Inside a linear module's beam, this part joins two guide blocks to the carriage above and takes the belt's pull. Heights count from the blocks' tops: the blocks, 34 mm wide, sit 60 mm either side of the middle with M4 threads on a 26 mm square and grease ports 37.5 mm from the middle; their rail's top is at −11.5; the carriage rests at 40 with the roof of a channel 25 mm wide and 10 deep, held by M6 screws at 11 and 27 mm either way and a 5 mm dowel, above a beam slot 27 mm wide. Belt clamps slide on it at height 11, astride it with 42.2 mm between their wings, to within 42 mm of the middle, each drawn in by two M5 screws 14 mm apart at height 31 with 1.4 kN, 2.8 at peak, while the load presses down with 2.1 kN. Buffers of 20 mm diameter, centred at height 1, meet it 120 mm from the middle; 600 a year.

I mill it in one piece from 6061-T6 bar, in two set-ups on a five-axis mill or four on a three-axis one, as the M5 threads are cut from the ends: a joint between plate and neck would carry the whole top load.

- **Plate:** 42 mm wide and 11 thick, with the M4 heads sunk so the belt clamps slide over them. A 2.5 mm lip along one side sets both blocks in line.
- **Neck:** 24 mm wide, 1.5 clear of the slot and 0.5 of the carriage's channel on each side, and 84 long. That gives the clamps their 42 mm, and stops 1.2 mm short of the nearest sunk screw, so a key still reaches it.
- **Ends:** they reach down to −9.5, 2 mm above the rail, so that each buffer meets metal with its whole flat face.
- **Grease:** two 2.5 mm holes run from the carriage to the blocks' ports, with an O-ring seat at each end.

The M5 threads are 16 mm deep, which leaves room for the screws as the belt is taken up.

The part in CadQuery (millimetres):

```python
"""Slider. Lies on the inner guide blocks; its neck rises through the beam's slot into the carriage.

The part's z = 0 is the blocks' tops; the constants that end in _Z count from the beam's underside, 52 lower.
"""

import math
import cadquery as cq

TAP_DRILL = {3: 2.5, 4: 3.3, 5: 4.2, 6: 5.0}
CLEARANCE = {3: 3.4, 4: 4.5, 5: 5.5, 6: 6.4}
COUNTERBORE = {3: 6.5, 4: 7.5, 5: 9.5, 6: 11}
CHIP_ROOM = 2.5  # a blind hole is drilled this much deeper than its thread
LEAD_IN = 0.5  # chamfer round the neck's top
DOWEL_D = 5
DOWEL_TIGHT = DOWEL_D - 0.02
DOWEL_HOLE = 7.5
DOWEL_LEAD = 0.3
INNER_SEAT_Z = 28
GUIDE_H = 24
GUIDE_W = 34
GUIDE_HOLES = 26
INNER_GUIDE_X = 60  # this part's blocks lie this far to each side of its middle
GUIDE_PORT = 22.5  # grease port in the top of each end cap
INNER_GUIDE_SCREWS = [(s * INNER_GUIDE_X + u * GUIDE_HOLES / 2, v * GUIDE_HOLES / 2)
                      for s in (-1, 1) for u in (-1, 1) for v in (-1, 1)]
CARRIAGE_L = 240
ROOF_Z = 92
NECK_SCREW_XS = (-27, -11, 11, 27)
NECK_THREAD = 12
SLIDER_W, SLIDER_TOP_Z, SLIDER_SINK, SLIDER_LIP = 42, 63, 4.5, 2.5  # the lip lies against the blocks' reference sides
SLIDER_Z = INNER_SEAT_Z + GUIDE_H
SLIDER_R, SLIDER_LEAD = 2, 1
SEAT_L, SEAT_R, STRIKER_Z = 200, 7, 42.5  # beyond the blocks' seat each end reaches down over the rail, and meets the buffer's whole face
NECK_L, NECK_W, NECK_R = 84, 24, 2
TENSION_Y = 7
TENSION_Z = 83
TENSION_THREAD = 16
INNER_GREASE_XS = (GUIDE_PORT - INNER_GUIDE_X, INNER_GUIDE_X - GUIDE_PORT)
GREASE_D = 2.5
ORING_SEAT_D = 5.8
ORING_SEAT = 1.15


def reamed(d, depth):
    """A dowel hole's cutter, its mouth at z = 0; it ends in the point of a 140 degree drill."""
    r = round(d - 0.2, 1) / 2
    point = r * math.tan(math.radians(20))
    return (
        cq.Workplane("XZ")
        .polyline([
            (0, 0),
            (d / 2 + DOWEL_LEAD, 0),
            (d / 2, -DOWEL_LEAD),
            (d / 2, -depth),
            (r, -depth),
            (r, -depth - 1),
            (0, -depth - 1 - point),
        ])
        .close()
        .revolve(360, (0, 0), (0, 1))
    )


base, high = SLIDER_TOP_Z - SLIDER_Z, ROOF_Z - SLIDER_Z

slider = (
    cq.Workplane("XY", origin=(0, 0, STRIKER_Z - SLIDER_Z))
    .box(CARRIAGE_L, SLIDER_W, SLIDER_TOP_Z - STRIKER_Z, centered=(True, True, False))
    .edges("|Z").fillet(SLIDER_R)
    .faces(">Z").edges().chamfer(SLIDER_LEAD)
)
slider = slider.cut(
    cq.Workplane("XY", origin=(0, 0, -SLIDER_LIP))
    .rect(SEAT_L, SLIDER_W)
    .extrude(STRIKER_Z - SLIDER_Z)
)
slider = slider.cut(
    cq.Workplane("XY", origin=(0, -SLIDER_W, -SLIDER_LIP))
    .box(SEAT_L, SLIDER_W + GUIDE_W / 2, SLIDER_LIP, centered=(True, False, False))
    .edges("|Z and >Y").fillet(SEAT_R)
)
slider = slider.union(
    cq.Workplane("XY", origin=(0, 0, base))
    .box(NECK_L, NECK_W, high - base, centered=(True, True, False))
    .edges("|Z").fillet(NECK_R)
    .faces(">Z").edges().chamfer(LEAD_IN)
)

slider = (
    slider.copyWorkplane(cq.Workplane("XY", origin=(0, 0, base)))
    .pushPoints(INNER_GUIDE_SCREWS)
    .cboreHole(CLEARANCE[4], COUNTERBORE[4], SLIDER_SINK, base)
)

neck_screws = [(x, 0) for x in NECK_SCREW_XS]
grease_ports = [(x, 0) for x in INNER_GREASE_XS]
slider = (
    slider.copyWorkplane(cq.Workplane("XY", origin=(0, 0, high)))
    .pushPoints(neck_screws).hole(6, NECK_THREAD)
    .pushPoints(neck_screws).hole(TAP_DRILL[6], NECK_THREAD + CHIP_ROOM)
    .pushPoints(grease_ports).cboreHole(GREASE_D, ORING_SEAT_D, ORING_SEAT, high)
)
slider = slider.cut(reamed(DOWEL_TIGHT, DOWEL_HOLE).translate((0, 0, high)))
slider = slider.cut(
    cq.Workplane("XY").pushPoints(grease_ports).circle(ORING_SEAT_D / 2).extrude(ORING_SEAT)
)

for end in (-1, 1):
    for d, depth in ((5, TENSION_THREAD), (TAP_DRILL[5], TENSION_THREAD + CHIP_ROOM)):
        slider = slider.cut(
            cq.Workplane("YZ", origin=(end * NECK_L / 2, 0, TENSION_Z - SLIDER_Z))
            .pushPoints([(-TENSION_Y, 0), (TENSION_Y, 0)])
            .circle(d / 2)
            .extrude(-end * depth)
        )

result = slider
```
